- The foot of the top tube in a telescopic mast. It guides that tube, takes the lifting spring and stops the stroke.
- It slides in a square aluminium tube with a 21 mm bore, over 790 mm.
- The top tube is 15 mm square outside and 12 inside. It stands on the piston and is drilled 4.1 mm across, 10 mm above its lower end.
- From below a coil spring, 19.5 mm outside, pushes with 39 N at most.
- At full stroke the piston's top meets a nylon bush, 20.8 mm square outside with a 15.6 mm square bore.
- A strap normally slows the stroke. If the strap is lost, the stage arrives with up to 19 J.
- Runs dry, indoors.
- One a year.

Sintered PA12 slides dry on aluminium, and for a single piece with two square sections and a cross hole it needs no tooling.

The lower block is 20.4 mm square and 20 high. That leaves 0.3 mm a side in the 21 mm bore, and gives the 19.5 mm spring a flat seat. Its lower edges are chamfered by 0.6 mm.

Above it a plug, 11.8 mm square and 20 high, fills the top tube, which rests on the shoulder round it. The spring's 39 N therefore goes straight into the tube's end and not through a pin. A 4.1 mm hole, 10 mm up the plug, takes a 4 mm spring pin. It keeps the two together, and at full stroke it alone holds back the tube, as the bush stops only the piston.

Outside the tube a ledge 2.7 mm wide is left, and this meets the bush at full stroke. It is ample for a stroke slowed by the strap. If the strap is lost, nearly all of the 19 J is in the tube and what it carries, and reaches the ledge through the pin. The pin bears on 4 x 11.8 = 47 mm² of the plug, the bush on 20.4² - 15.6² = 173 mm² of the ledge, so the plug is the weaker place. Whether ledge, plug and pin survive 19 J is to be tested, with the tube pinned on and a guard over the mast: if the joint gives, the tube flies out.

CAD program (FreeCAD, mm):

```python
"""Upper piston."""

import FreeCAD as App
import Part
from FreeCAD import Vector

X = Vector(1, 0, 0)
PISTON_H = 20
MAST_PLAY = 0.6
PISTON_PIN = 4.1
STAGE = (25, 15)
STAGE_WALL = (2, 1.5)


def bar(width, height, radius, length, z=0):
    """An upright bar with rounded corners, centred on the z axis."""
    box = Part.makeBox(width, height, length, Vector(-width / 2, -height / 2, z))
    upright = [e for e in box.Edges if e.BoundBox.ZLength > length / 2]
    return box.makeFillet(radius, upright)


STAGE_BORE = [size - 2 * wall for size, wall in zip(STAGE, STAGE_WALL)]

guide, plug = STAGE_BORE[0] - MAST_PLAY, STAGE_BORE[1] - 0.2

p = bar(guide, guide, 1, PISTON_H)
p = p.makeChamfer(0.6, [e for e in p.Edges if e.CenterOfMass.z < 0.01])
p = p.fuse(bar(plug, plug, 1, PISTON_H, PISTON_H)).removeSplitter()
p = p.cut(Part.makeCylinder(PISTON_PIN / 2, guide, Vector(-guide / 2, 0, 1.5 * PISTON_H), X))

result = p
Part.show(result)
```
